Three covers a year are needed to hold and shield a controller board in the chest of a small humanoid robot. The board is 66 x 72 mm and 1.6 thick, with holes for 2.2 mm tapping screws on a 58 x 64 mm pattern. It stands upright with its parts and plugs facing backward, and leads leave that way.

The cover stands on a shelf between side plates 108 mm apart, under a deck 93 mm above the shelf. From the middle of the shelf's front edge, two M2.5 threads lie 42 mm to each side and 9 mm back. A key reaches them from above. Amid the deck hangs the neck's servo, 35.6 mm wide and reaching 33 mm down, its front 28.5 mm behind the shelf's front edge. The load is the board's own weight, with shocks when the robot falls.

With leads leaving backward, the natural form is a tray standing on edge: closed in front, open behind. It is 74 x 86 x 24 mm with 2 mm walls, so its inside of 70 x 82 mm clears the board all round. Its back ends 26 mm behind the shelf's front edge, 2.5 mm short of the servo.

Four bosses, 6 mm across and 5 mm high, keep the board's solder side off the front wall. Their 1.7 mm pilots suit the tapping screws. About 15 mm of wall still stands behind the board to shield its parts.

Two feet, 4 mm thick, reach out at the bottom beyond the side walls, so a key comes straight down on their 2.9 mm holes. I print it in PETG, which gives a little under shock. With the front on the bed, walls and bosses rise without support. Four shallow grooves mark the front.

CAD program (build123d, mm):

```python
"""Controller cover. Its front lies on z = 0; the back is open for the leads.

Y points up. The origin is the middle of the front, 43 above the shelf and 2 behind the shelf's front edge.
"""

from build123d import *

Y = Vector(0, 1, 0)
Z = Vector(0, 0, 1)
WEB = 4
M2, M25, M3, M4, M5 = 2, 2.5, 3, 4, 5
CLEAR = {M2: 2.4, M25: 2.9, M3: 3.4, M4: 4.5, M5: 5.5}  # ISO 273, medium
CONTROL_HOLES = [(i * 29, k * 32) for i in (1, -1) for k in (1, -1)]
WALL, BOSS_D, BOSS_H, BOSS_PILOT = 2, 6, 5, 1.7
COVER_W = 74
COVER_H = 86
COVER_D = 24
COVER_EAR = (42, 7)


def panel(x0, x1, y0, y1, r=0, mode=Mode.ADD):
    with Locations(((x0 + x1) / 2, (y0 + y1) / 2)):
        if r:
            RectangleRounded(abs(x1 - x0), abs(y1 - y0), r, mode=mode)
        else:
            Rectangle(abs(x1 - x0), abs(y1 - y0), mode=mode)


def bore(points, way, d, depth):
    """Holes that start at the points, on faces that look along way."""
    with Locations(*[Plane(Vector(p), z_dir=way) for p in points]):
        Cylinder(d / 2, depth, align=(Align.CENTER, Align.CENTER, Align.MAX), mode=Mode.SUBTRACT)


with BuildPart() as cover:
    with BuildSketch():
        RectangleRounded(COVER_W, COVER_H, 2)
    extrude(amount=COVER_D)
    with BuildSketch(Plane.XY.offset(WALL)):
        RectangleRounded(COVER_W - 2 * WALL, COVER_H - 2 * WALL, 1)
    extrude(amount=COVER_D, mode=Mode.SUBTRACT)
    with BuildSketch():
        for way in (1, -1):
            panel(way * (COVER_W / 2 - WALL), way * (COVER_EAR[0] + 5), -COVER_H / 2, WEB - COVER_H / 2)
    extrude(amount=2 * COVER_EAR[1])
    bore([(way * COVER_EAR[0], -COVER_H / 2, COVER_EAR[1]) for way in (1, -1)], -Y, CLEAR[M25], WEB)
    with BuildSketch(Plane.XY.offset(WALL)):
        with Locations(*CONTROL_HOLES):
            Circle(BOSS_D / 2)
    extrude(amount=BOSS_H)
    bore([(x, y, WALL + BOSS_H) for x, y in CONTROL_HOLES], Z, BOSS_PILOT, BOSS_H + 0.6)
    with BuildSketch():
        with GridLocations(0, 14, 1, 4):
            SlotOverall(50, 2)
    extrude(amount=0.6, mode=Mode.SUBTRACT)

result = cover.part
```
